A small bus servo opens and closes the jaws of a climbing robot's claw. We need the gear on its horn. All heights are from the horn's face.

- Horn: 20.5 mm across, four M2 threads on a 16 mm circle, and a centre pilot 8 mm in diameter and 1.5 mm high.
- It drives a toothed sector on the jaw: module 2, 20°, 32 teeth to the full circle, 48 mm between axes, with its face from 5 to 13.5 mm.
- Directly beyond 13.5 mm the same jaw has a ratchet, 33.5 mm in radius about the jaw's pivot. Nothing of this gear may reach it.
- Torque 1.5 N m at stall, at up to 61 rpm, in both directions.
- Dry indoor use with bamboo dust, no grease.
- 4 a year.

The 48 mm centres and the 32-tooth mate fix 16 teeth of module 2. The tip circle is 35.8 mm across, so the gear would run into the ratchet, which comes within 48 - 33.5 = 14.5 mm of its axis. I therefore stop the teeth at 13 mm, 0.5 mm short. A plain hub 22.5 mm across fills the first 5 mm above the horn.

At stall the tooth force is 1.5 / 0.016 = 94 N. Over the 8 mm face that is about 20 MPa at the root, which solid PETG bears.

Four M2 screws hold the gear on the horn, with their heads sunk to 4.5 mm above its face. A recess over the pilot centres it. It prints with the teeth on the bed and the hub upright: the wide end comes first, so no supports touch the teeth.

The model, in build123d:

```python
"""Claw pinion."""

from math import acos, cos, degrees, pi, radians, sin, tan
from build123d import *

PUSH = 0.2
GAP = 0.5  # between pieces that pass each other
LEAD_IN = 0.5
CLEARANCE = {2: 2.4, 2.5: 2.9, 2.6: 2.9, 3: 3.4, 4: 4.5}
COUNTERBORE = {2: 4.3, 2.5: 5, 2.6: 5.3, 3: 6, 4: 7.5}
HORN_PILOT = 1.5
XL_DEPTH = 34
XL_HORN_D = 20.5
XL_HORN_TOP = 2
XL_HORN_CIRCLE = 8
XL_PILOT_D = 8
CLAW_HALF_X = 46.5
CLAW_END_WALL = 6.5
CLAW_INNER = CLAW_HALF_X - CLAW_END_WALL
JAW_MODULE, JAW_DRIVE_TEETH = 2, (16, 32)
CLAW_SERVO_X = CLAW_INNER - XL_DEPTH
CLAW_PINION_GRIP = 4.5
SECTOR_X = (-33, -23, -9.5, -1)  # coupling gear, ratchet, drive gear
UP, DOWN = (0, 0, 1), (0, 0, -1)
ON_BASE = (Align.CENTER, Align.CENTER, Align.MIN)
CUT = Mode.SUBTRACT


def polar(radius, angle):
    return (radius * cos(radians(angle)), radius * sin(radians(angle)))


def ring_of(radius, count, start=0):
    return [polar(radius, start + 360 * k / count) for k in range(count)]


def at_height(spots, z):
    return [(x, y, z) for x, y in spots]


def bosses(spots, way, d, length, mode=Mode.ADD):
    with Locations(*[Plane(spot, z_dir=way) for spot in spots]):
        Cylinder(d / 2, length, align=ON_BASE, mode=mode)


def holes(spots, way, d, depth):
    bosses(spots, way, d, depth, CUT)


def cones(spots, way, d, to_d, mode=CUT):
    with Locations(*[Plane(spot, z_dir=way) for spot in spots]):
        Cone(d / 2, to_d / 2, abs(d - to_d) / 2, align=ON_BASE, mode=mode)


def seats(spots, way, d, depth):
    """Bores with a lead-in chamfer."""
    holes(spots, way, d, depth)
    cones(spots, way, d + 2 * LEAD_IN, d)


def screw_holes(seats_at, way, size, grip, sink=0):
    """Clearance holes from the heads' seats along the screws, with counterbores behind the seats."""
    holes(seats_at, way, CLEARANCE[size], grip)
    if sink:
        holes(seats_at, -Vector(way), COUNTERBORE[size], sink)


def half_tooth(radius, module, teeth, shift, play, pressure=20):
    """Half the angle that an involute tooth takes up at a radius; play thins the tooth."""
    pitch, pressure = module * teeth / 2, radians(pressure)
    thick, angle = module * (pi / 2 + 2 * shift * tan(pressure)) - play, acos(min(pitch * cos(pressure) / radius, 1))
    return degrees(thick / (2 * pitch) + tan(pressure) - pressure - tan(angle) + angle)


def gear(module, teeth, shift=0.0, tip=1.0, root=1.25, play=0.1, turn=0.0, pressure=20):
    """Involute outline with its first tooth at the angle turn."""
    pitch = module * teeth / 2
    base, outer, inner = pitch * cos(radians(pressure)), pitch + module * (tip + shift), pitch - module * (root - shift)

    def half(radius):
        return half_tooth(radius, module, teeth, shift, play, pressure)

    start = max(base, inner)
    radii = [start + (outer - start) * (k / 4) ** 1.5 for k in range(5)]
    sides = []
    for k in range(teeth):
        middle, step = turn + 360 * k / teeth, 360 / teeth
        for side in (-1, 1):
            sides.append(Edge.make_spline([Vector(polar(r, middle + side * half(r))) for r in radii]))
            if inner < start:
                sides.append(Edge.make_line(*(polar(r, middle + side * half(start)) for r in (inner, start))))
        sides.append(Edge.make_three_point_arc(*(polar(outer, middle + side * half(outer)) for side in (-1, 0, 1))))
        sides.append(Edge.make_three_point_arc(*(polar(inner, middle + a) for a in (half(start), step / 2, step - half(start)))))
    face = Face(Wire(sides))
    return face if face.normal_at().Z > 0 else -face


horn_x = CLAW_SERVO_X - XL_HORN_TOP
start, top = horn_x - SECTOR_X[3], horn_x - SECTOR_X[2] - GAP
with BuildPart() as pinion:
    Cylinder(XL_HORN_D / 2 + 1, start, align=ON_BASE)
    extrude(Plane.XY.offset(start) * gear(JAW_MODULE, JAW_DRIVE_TEETH[0], tip=0.95, play=0.15), top - start)
    seats([(0, 0, 0)], UP, XL_PILOT_D + PUSH, HORN_PILOT + PUSH)
    screw_holes(at_height(ring_of(XL_HORN_CIRCLE, 4), CLAW_PINION_GRIP), DOWN, 2, CLAW_PINION_GRIP, top)

result = pinion.part
```
